- A satellite lies in an open channel for handling and tests. Its end face carries glass solar cells. This piece stands before the lower edge of that face and fends off knocks.
- Datum: the top of the channel's floor, and the channel's end.
- The floor is 4 mm thick, and 84 mm wide between the channel's walls. Two M4 × 10 screws come up through it, 5 mm behind the channel's end and 5 mm to each side of the middle.
- The satellite's underside is 18 mm above the floor, and its rails end 16 mm behind the channel's end. It is held by other means and must never touch this piece.
- Load: a push by hand, taken as 100 N at the top.
- Indoors, in a laboratory. Two a year.

A guard only has to be in the way and stay put. A sawn bar of 6061 with two threads does that, with no milling.

It is 20 mm high, so it stands 2 mm above the satellite's underside and meets whatever slides along the channel before the panel's edge does. It is 8 mm thick and centred on the screws. It therefore begins 9 mm from the channel's end, which leaves 7 mm to the rails.

A 100 N push at the top tips it about its edge, 4 mm from the screws: 100 × 20 / 4 = 500 N, or 250 N for each M4 screw, which is little. The screws enter 6 mm, and the threads are 7 mm deep.

It is 80 mm wide, which leaves 2 mm to each wall. For the threads alone 21 mm would do, with 3.5 mm of metal outside each, but such a block guards only the middle of a channel 84 mm wide: anything up to 31 mm wide can slide past on either side and strike the panel. A push on the end of the wide block also twists it, with 100 × 40 / 10 = 400 N across each screw. The push itself adds 100 / 2 = 50 N to one of them, which makes 450 N, and an M4 bears that easily.

The part in CadQuery (millimetres):

```python
"""Nose block. Stands on the channel's floor, and fends knocks off the satellite's end face.
Drawn upside down: z = 0 is its foot, on the floor, and its top is at z = -20. x runs along the channel, with the screws at x = 0."""

import cadquery as cq

SMA = 6.35  # 1/4-36
PITCH = {2: 0.4, 2.5: 0.45, 3: 0.5, 4: 0.7, 5: 0.8, 6: 1, SMA: 0.706}
NOSE_BLOCK = (8, 80, 20)  # along the channel, across it, and high; it ends 2 short of each wall
NOSE_SCREW = 5
NOSE_THREAD = 7


def tapped(body, points, d, depth):
    """A blind thread with its tap drill three pitches deeper."""
    foot = body.faces(">Z").workplane(origin=(0, 0, 0))
    return (
        foot.pushPoints(points)
        .hole(d, depth)
        .faces(">Z")
        .workplane(origin=(0, 0, 0))
        .pushPoints(points)
        .hole(d - PITCH[d], depth + 3 * PITCH[d])
    )


block = cq.Workplane("XY").box(*NOSE_BLOCK, centered=(True, True, False)).translate((0, 0, -NOSE_BLOCK[2]))
block = tapped(block, [(0, -NOSE_SCREW), (0, NOSE_SCREW)], 4, NOSE_THREAD)

result = block
```
